This arm carries one drive wheel of a warehouse robot and swings ±2.5 degrees about a pivot shaft. Zero is the pivot's axis on the arm's inboard face.

- The shaft has an 18 mm square, which must take the arm's full moment. It is cut from 25 mm round, starts 0.8 mm inside the arm's inboard face and has a 2.3 mm lead-in.
- The wheel's reducer is centred 165 mm forward and 9 mm up. It has a 64 mm spigot and eight M5 screws on a 76 mm circle, 14 degrees either side of each quarter, put in from inboard.
- A rubber buffer with an M6 stud sits outboard, 275 mm forward and 19 mm up.
- The wheel turns 16 mm outboard of zero.
- The frame's floor lies 36 mm below the pivot, from there to 81 mm forward. Its bulkhead stands 25 mm behind the pivot.

The tyre, 75 mm in radius, carries up to 1.2 kN; peak wheel torque is 44 N m. We need 600 a year, for left and right.

The moment at the pivot is 1,200 x 0.165 from the load plus 587 x 0.066 from the tyre's pull, about 237 N m.

A 12 mm S355 plate leaves 4 mm to the wheel. Across the square hole it is 46 mm high, which gives about 60 MPa. The shaft's flats are 17.3 mm wide and bear over some 9.7 mm of the plate, so the square's flanks see roughly 3 x 237,000 / (17.3² x 9.7), or 245 MPa, at their edges. That is 0.7 of yield, so no hub has to be welded on.

The profile is laser-cut. The reducer's seat is then bored to 64.03 mm and the square broached, because those two set the wheel's alignment. The boss round the reducer has a 45 mm radius and leaves 4.5 mm outside the M5 threads. From there the arm tapers to 23 mm at the pivot, which keeps it off the frame's floor at full swing and 2 mm off the bulkhead. A slim nose carries the buffer.

All threads go right through, so one piece fits both sides.

The part in CadQuery (millimetres):

```python
"""Rocker arm."""

import math
import cadquery as cq

PIVOT_Z = 66
PIVOT_Y = 165
WHEEL_D = 150
AXLE_Z = WHEEL_D / 2
ARM_T = 12
ARM_BOSS = 45
PIVOT_BOSS = 23
ARM_NOSE = (-110, 85)
SQUARE = 18
REDUCER_D = 64
REDUCER_PCD = 76
REDUCER_ANGLES = [a + b for a in (0, 90, 180, 270) for b in (-14, 14)]


def polar(radius, angle, centre=(0, 0)):
    return (
        centre[0] + radius * math.cos(math.radians(angle)),
        centre[1] + radius * math.sin(math.radians(angle)),
    )


def belted(discs):
    """The outline of a band round discs (x, y, radius), listed anticlockwise."""
    runs = []
    for (x0, y0, r0), (x1, y1, r1) in zip(discs, discs[1:] + discs[:1]):
        out = math.degrees(math.atan2(y1 - y0, x1 - x0) - math.acos((r0 - r1) / math.hypot(x1 - x0, y1 - y0)))
        runs.append((polar(r0, out, (x0, y0)), polar(r1, out, (x1, y1))))
    outline = cq.Workplane("XY").moveTo(*runs[0][0])
    for (_, b), (c, _) in zip(runs, runs[1:] + runs[:1]):
        outline = outline.lineTo(*b).tangentArcPoint(c, relative=False)
    return outline.close()


axle, nose = (-PIVOT_Y, AXLE_Z - PIVOT_Z), (ARM_NOSE[0] - PIVOT_Y, ARM_NOSE[1] - PIVOT_Z)
arm = (
    belted([(0, 0, PIVOT_BOSS), (*axle, ARM_BOSS)])
    .extrude(ARM_T)
    .union(belted([(*axle, ARM_BOSS - 10), (*nose, 13)]).extrude(ARM_T))
    .faces(">Z")
    .workplane(origin=(0, 0, 0))
    .rect(SQUARE, SQUARE)
    .cutThruAll()
    .pushPoints([axle])
    .circle((REDUCER_D + 0.03) / 2)
    .cutThruAll()
    .pushPoints([polar(REDUCER_PCD / 2, a, axle) for a in REDUCER_ANGLES])
    .circle(5 / 2)
    .cutThruAll()
    .pushPoints([nose])
    .circle(6 / 2)
    .cutThruAll()
)

result = arm
```
